This is the floor of a small indoor robot, 50,000 a year. Datum: the robot's centre, +y to the rear.

Three upright walls stand on it, facing 0, 120 and 240 degrees from +y, with their mid-planes 78.5 mm out. Each has two tabs, 17.5 x 3 mm and 29 mm apart, whose necks for a rubber ring begin 3 mm below the wall's foot. Wheels turn beyond 85 mm on those three sides.

M5 bolts come up from below into 8 mm spacers at (±54.3, 31) and 9 mm mast rods at (±31.5, −68.5). The mast brings a forward moment of 0.18 N m. A bush, 6 mm outside with a 10 mm flange, is pressed in at (0, −51). A turning 5.4 mm shaft ends within the plate at (−14.5, −25.9). An electronics box is stuck on top, from x −31 to 32 and y 19.5 to 56.

The tab necks begin 3 mm down, so the plate is 3 mm thick. Every feature is a flat outline, which suits laser-cut plywood, painted black.

The outline is a hexagon with three short sides 83.5 mm out. That leaves 3.3 mm of wood outside the wall slots and stays clear of the wheels. The slots are 17.8 x 3.3 mm, so the tabs drop in by hand. The long front side, at 69.5 mm, would cut through the rods' bolt holes. A lip there runs out to 74.5 mm and gives each 9 mm rod a full seat.

Bolt holes are 5.4 mm. The bush hole is 5.9 mm for a press fit, and the shaft's hole is 6 mm, 0.3 mm clear all round. Large windows take out wood that carries nothing. They leave a tongue 66 mm wide under the electronics box and a web that holds the bush and shaft holes.

The model, in CadQuery:

```python
"""Base plate."""

from math import cos, radians, sin, sqrt
import cadquery as cq

PLY, SLOT_PLAY = 3, 0.3
TAB = 17.5
TAB_PITCH = 29
M5_CLEAR = 5.4
SIDES = {1: 240, 2: 0, 3: 120}
WALL_R = 77
SPACERS = [(-54.3, 31), (54.3, 31)]
BASE_SHORT, BASE_LONG, BASE_LIP = 83.5, 69.5, 74.5
WINDOW_FRONT, TONGUE_W, TONGUE_Y = 56, 66, 15.5
SHAFT_D = 5.4
ROD_X = 31.5
ROD_Y = -68.5
RODS = [(-ROD_X, ROD_Y), (ROD_X, ROD_Y)]
SCREW_Y = -51
MODULE = 1
MOTOR_TEETH = 34
SCREW_TEETH = 24
GEAR_SIDE = 120
GEAR_GAP = MODULE * (MOTOR_TEETH + SCREW_TEETH) / 2
LIFT_X, LIFT_Y = GEAR_GAP * cos(radians(GEAR_SIDE)), SCREW_Y + GEAR_GAP * sin(radians(GEAR_SIDE))
BUSH_D = 6
BUSH_GRIP = 0.1


def hexagon(short, long):
    """Corners of a threefold hexagon, from the distances of its short and long sides."""
    half = (2 * long - short) / sqrt(3)
    return [(x * cos(a) - short * sin(a), x * sin(a) + short * cos(a))
            for a in map(radians, (0, 120, 240)) for x in (half, -half)]


def near(body, *points):
    """The body's upright edges that lie nearest to the points."""
    uprights = body.edges("|Z")
    return body.newObject([uprights.edges(cq.selectors.NearestToPointSelector((x, y, PLY / 2))).val() for x, y in points])


def both(*points):
    return [(s * x, y) for x, y in points for s in (-1, 1)]


def wall_slots():
    slots = cq.Workplane("XY")
    for a in SIDES.values():
        side = (
            cq.Workplane("XY")
            .pushPoints([(s * TAB_PITCH / 2, WALL_R + PLY / 2) for s in (-1, 1)])
            .rect(TAB + SLOT_PLAY, PLY + SLOT_PLAY)
            .extrude(PLY)
            .rotate((0, 0, 0), (0, 0, 1), a)
        )
        slots = slots.add(side)
    return slots.combine()


motor, screw = (LIFT_X, LIFT_Y), (0, SCREW_Y)

corners = hexagon(BASE_SHORT, BASE_LONG)
lip = [(-41, -BASE_LONG), (-35, -BASE_LIP), (35, -BASE_LIP), (41, -BASE_LONG)]
outline = cq.Workplane("XY").polyline(corners[:4] + lip + corners[4:]).close().extrude(PLY)
outline = near(outline, *corners).fillet(11)
outline = near(outline, *lip).fillet(5)

window = (
    cq.Workplane("XY")
    .polyline([(-65, -11.5), (-50.5, -36.5), (-14.5, -12.5), (8, -48), (8, -WINDOW_FRONT), (26, -WINDOW_FRONT), (33, -50.5),
               (42.5, -50.5), (65, -11.5), (39, 34), (TONGUE_W / 2, 34), (TONGUE_W / 2, TONGUE_Y),
               (-TONGUE_W / 2, TONGUE_Y), (-TONGUE_W / 2, 34), (-39, 34)])
    .close()
    .extrude(PLY)
)
window = near(window, (-14.5, -12.5), (8, -48), (33, -50.5), *both((TONGUE_W / 2, TONGUE_Y))).fillet(7)
window = near(window, (-50.5, -36.5), (8, -WINDOW_FRONT), (42.5, -50.5), *both((65, -11.5), (39, 34), (TONGUE_W / 2, 34))).fillet(2)

eye = (
    cq.Workplane("XY")
    .polyline([(-40.5, -45.5), (-33.5, -WINDOW_FRONT), (-8, -WINDOW_FRONT), (-8, -47), (-18, -31.5)])
    .close()
    .extrude(PLY)
    .edges("|Z")
    .fillet(2)
)

holes = (
    cq.Workplane("XY")
    .pushPoints(SPACERS + RODS)
    .circle(M5_CLEAR / 2)
    .extrude(PLY)
    .pushPoints([screw])
    .circle((BUSH_D - BUSH_GRIP) / 2)
    .extrude(PLY)
    .pushPoints([motor])
    .circle(SHAFT_D / 2 + 0.3)
    .extrude(PLY)
)

result = outline.cut(window).cut(eye).cut(wall_slots()).cut(holes)
```
